A toy robot's rear wheels are steered by upright hollow stems, and each stem needs a gear on its upper end. Datum: stem axis and the step that the gear rests on.

- Stem: 8 mm across, with a flat 3.1 mm from the axis. The step and a retaining clip, 12 mm outside, leave 3.8 mm between them.
- Meshes with a 20-tooth nylon gear, module 0.8, 20° pressure angle, 17.6 mm away. The stem turns 20/24 as fast.
- That gear can rise 0.8 mm when the drive is forced.
- Torque: 0.09 N m at most, either way; the stem turns 100° each side of straight.
- No play may be felt between gear and stem.
- One part serves the left and right wheels. Their stems are alike, not mirrored: with the wheels straight, both flats face right as one faces the robot, while the 20-tooth gear lies inboard of each stem, with its own mark toward it. It must be possible to set the phase by eye on both.
- 40,000 a year, greased, indoors.

The speed ratio fixes 24 teeth, and the clip fixes a thickness of 3.8 mm. At 0.09 N m the teeth carry 0.09 / 0.0096 = 9.4 N, a light load for acetal even with the other gear raised. Acetal also runs quietly against nylon.

The bore copies the stem's D shape, made 0.09 mm smaller across, so that it presses on without play. A 0.3 mm chamfer on the underside starts it straight. The flat carries the torque and fixes the angle; the clip only keeps the gear down.

Left and right stems need their phase mark on opposite sides. I put two dimples on the top face, 7.4 mm either side of the axis. The assembler uses the inboard one, and a second mould is saved.

Teeth and bore are moulded in the same half of the tool, which keeps them concentric.

CAD program (build123d, mm):

```python
"""Stem gear. It sits on the step of the stem's flat, under the clip. With the wheel straight, the mark on its inboard side meets the 20-tooth gear's."""

import math
from build123d import *

gear_module = 0.8
stem_teeth = 24
gear_width = 3.8
gear_backlash = 0.1
gear_press = 0.09
stem_top_d = 8
stem_flat = 3.1


def polar(r, degrees):
    return r * math.cos(math.radians(degrees)), r * math.sin(math.radians(degrees))


def slope(degrees):
    return math.tan(math.radians(degrees))


def post(d, start, end, draft=0.7):
    """A boss or a core pin, d across at start, that widens toward end."""
    way = Vector(end) - Vector(start)
    plane = Plane(start, z_dir=way)
    return Solid.make_cone(d / 2, d / 2 + way.length * slope(draft), way.length, plane) if draft else Solid.make_cylinder(d / 2, way.length, plane)


def gear_outline(teeth, turn=0):
    """Involute teeth, 20 degrees, thinned for backlash; the first points along X when turn is 0."""
    pitch = gear_module * teeth / 2
    base, tip, root = pitch * math.cos(math.radians(20)), pitch + gear_module, pitch - 1.25 * gear_module
    involute = lambda r: math.tan(math.acos(base / r)) - math.acos(base / r)
    half = lambda r: math.degrees((math.pi * gear_module - gear_backlash) / (4 * pitch) + involute(pitch) - involute(max(r, base)))
    edges, step = [], 360 / teeth
    for a in (turn + k * step for k in range(teeth)):
        up, down = ([polar(r, a + s * half(r)) for r in (root, base, pitch, tip)] for s in (-1, 1))
        edges += [Edge.make_line(*up[:2]), Edge.make_three_point_arc(*up[1:]), Edge.make_line(up[3], down[3]), Edge.make_three_point_arc(*down[:0:-1]),
                  Edge.make_line(down[1], down[0]), Edge.make_line(down[0], polar(root, a + step - half(root)))]
    return Face(Wire(edges))


def stem_section(grow=0):
    """The stem's upper end, with its flat."""
    with BuildSketch() as section:
        Circle(stem_top_d / 2 + grow)
        with Locations((0, stem_flat + grow)):
            Rectangle(stem_top_d, 3, align=(Align.CENTER, Align.MIN), mode=Mode.SUBTRACT)
    return section.sketch


stem_marks = [(0, -7.4), (0, 7.4)]


def timing_marks(marks):
    return [post(1.1, (x, y, gear_width - 0.4), (x, y, gear_width + 1), 10) for x, y in marks]


with BuildPart() as gear:
    with BuildSketch():
        add(gear_outline(stem_teeth))
        add(stem_section(-gear_press / 2), mode=Mode.SUBTRACT)
    extrude(amount=gear_width)
    chamfer(gear.faces().sort_by(Axis.Z)[0].inner_wires()[0].edges(), 0.3)
    add(timing_marks(stem_marks), mode=Mode.SUBTRACT)

result = gear.part
```
